The gland closes the front of an oil cylinder, guides its 40 mm rod and feeds cleaning air to a waist in the rod. Positions run rearward from the mounting flange's rear face.

- Flange: 63 mm bore, 20.5 deep, with its own rod seal in front. Air must reach the rod at the bore's floor.
- Rod: moves 13 mm forward. Its 38.5 mm waist lies from −7 to −3 at rest, with 2 mm ramps. Air may enter it only in about the last 5 mm.
- Oil barrel: 78 mm across, 63 mm bore, front face at +20.
- Stop sleeve, 62.8/54 mm: presses at +24 with up to 77 kN.
- Return spring, 52/42 mm: stands at +17. The cylinder works upright, rod down, so leaked oil must drain there.
- Air fitting: R1/8 taper thread with sealant, in a G1/8 port, radial at +10, opposite a 3 mm dowel at radius 35.5.
- Eight M8 bolts at radius 45.5 clamp the stack with 100 kN.
- 3,000 a year.

The air timing places the seals. An O-ring groove starting at −17.5 meets the waist after about 8 mm of stroke, and a second ring at +0.5 keeps the air from going rearward. A PTFE wear ring behind them guides the rod.

I turn the part from 6061-T6 bar, with rod bore, grooves and barrel spigot in one chucking so that they run true. The nose ends at −19, which leaves a 1.5 mm air gallery at the flange bore's floor. A 4 mm drilling at radius 26 joins it to the side port and leaves 1.5 mm of wall to the outer O-ring groove. A flat at 37.5 mm gives the port a square face; the fitting seals in its taper thread.

The sleeve's 77 kN bears on 721 mm² of spigot end, or 106 MPa, which this alloy carries. A 3 mm radial drain breaks into the floor of the 54 mm spring pocket.

CAD program (build123d, mm):

```python
"""Gland."""

from collections import namedtuple
from math import radians, tan
from build123d import *

Thread = namedtuple("Thread", "d pitch core")
G18, G14 = Thread(9.73, 0.907, 8.8), Thread(13.16, 1.337, 11.8)  # ISO 228 G1/8, G1/4
G38, G12 = Thread(16.66, 1.337, 15.25), Thread(20.96, 1.814, 19)  # ISO 228 G3/8, G1/2
PORT = {G18: 8.5, G14: 12.5, G38: 12.5, G12: 14.5}  # tapped depth of its port, ISO 1179-1
FIT = 0.04  # radial play of the nose and the spigot in their 63 mm bores
EDGE = 0.5
O_WIDE = 3.15
O_DEEP = 2
BAND = 2  # thickness of the wear rings
ROD_D, ROD_BORE = 40, 40.3
REGISTER_D = 63
ROD_GROOVE_D = 44.2
DOWEL_D = 3
DOWEL_R = 35.5
BARREL_D, GLAND_L, GLAND_FLAT, BLOW_PORT = 78, 20, 37.5, 10
PILOT_D, GLAND_NOSE, GLAND_SPIGOT, NOSE_GROOVE = REGISTER_D - 2 * FIT, 19, 4, -10
GLAND_GROOVES, GUIDE_AT, GUIDE_W = (-17.5, 0.5), 6, 8
POCKET_D, SPRING_SEAT, DRAIN_D, DRAIN_AT = 54, 17, 3, 16.5
BLOW_D, BLOW_R, BLOW_DEEP = 4, 26, 30
X, Y, Z = Vector(1, 0, 0), Vector(0, 1, 0), Vector(0, 0, 1)


def facing(point, out, x_dir=None):
    return Location(Plane(point, x_dir=x_dir, z_dir=out))


def boss(d, z0, z1, mode=Mode.ADD):
    with Locations((0, 0, (z0 + z1) / 2)):
        Cylinder(d / 2, abs(z1 - z0), mode=mode)


def bore(d, z0, z1):
    boss(d, z0, z1, Mode.SUBTRACT)


def block(xs, ys, zs, mode=Mode.ADD):
    with Locations(tuple(sum(span) / 2 for span in (xs, ys, zs))):
        Box(*(abs(b - a) for a, b in (xs, ys, zs)), mode=mode)


def turned(*points, mode=Mode.ADD):
    """A half section of (diameter, z), revolved."""
    with BuildSketch(Plane.XZ) as half:
        Polygon(*[(d / 2, z) for d, z in points], align=None)
    revolve(half.sketch, Axis.Z, mode=mode)


def groove(d0, d1, z, wide=O_WIDE):
    turned((d0, z), (d1, z), (d1, z + wide), (d0, z + wide), mode=Mode.SUBTRACT)


def rims(*circles):
    """The round edges about the axis at these (diameter, z)."""
    return [e for e in edges().filter_by(GeomType.CIRCLE) for d, z in circles
            if abs(e.radius - d / 2) < 0.001 and (e.arc_center - Z * z).length < 0.001]


def drill_point(d):
    return d / 2 / tan(radians(59))


def core_depth(thread, deep):
    return round(deep + 1.5 * thread.pitch + 0.15, 1)


def drilled(d, deep):
    bore(d, -deep, 0)
    with Locations((0, 0, -deep - drill_point(d) / 2)):
        Cone(0, d / 2, drill_point(d), mode=Mode.SUBTRACT)


def tapped(thread, deep=None):
    deep = deep or PORT[thread]
    drilled(thread.core, core_depth(thread, deep))
    bore(thread.d, -deep, 0)


end = GLAND_L + GLAND_SPIGOT
with BuildPart() as gland:
    boss(BARREL_D, 0, GLAND_L)
    boss(PILOT_D, -GLAND_NOSE, end)
    bore(ROD_BORE, -GLAND_NOSE, end)
    bore(POCKET_D, SPRING_SEAT, end)
    chamfer(rims((PILOT_D, -GLAND_NOSE), (PILOT_D, end)), EDGE)
    groove(REGISTER_D - 2 * O_DEEP, REGISTER_D, NOSE_GROOVE)
    for z in GLAND_GROOVES:
        groove(ROD_D, ROD_GROOVE_D, z)
    groove(ROD_D, ROD_D + 2 * BAND, GUIDE_AT, GUIDE_W)
    block((-BARREL_D, -GLAND_FLAT), (-BARREL_D, BARREL_D), (0, GLAND_L), Mode.SUBTRACT)
    with Locations(facing((-GLAND_FLAT, 0, BLOW_PORT), -X)):
        tapped(G18)
    with Locations(facing((-BLOW_R, 0, -GLAND_NOSE), -Z)):
        drilled(BLOW_D, BLOW_DEEP)
    with Locations(facing((0, 0, DRAIN_AT), -Y, X)):
        bore(DRAIN_D, 0, BARREL_D)
    with Locations((DOWEL_R, 0)):
        bore(DOWEL_D, 0, GLAND_L)

result = gland.part
```
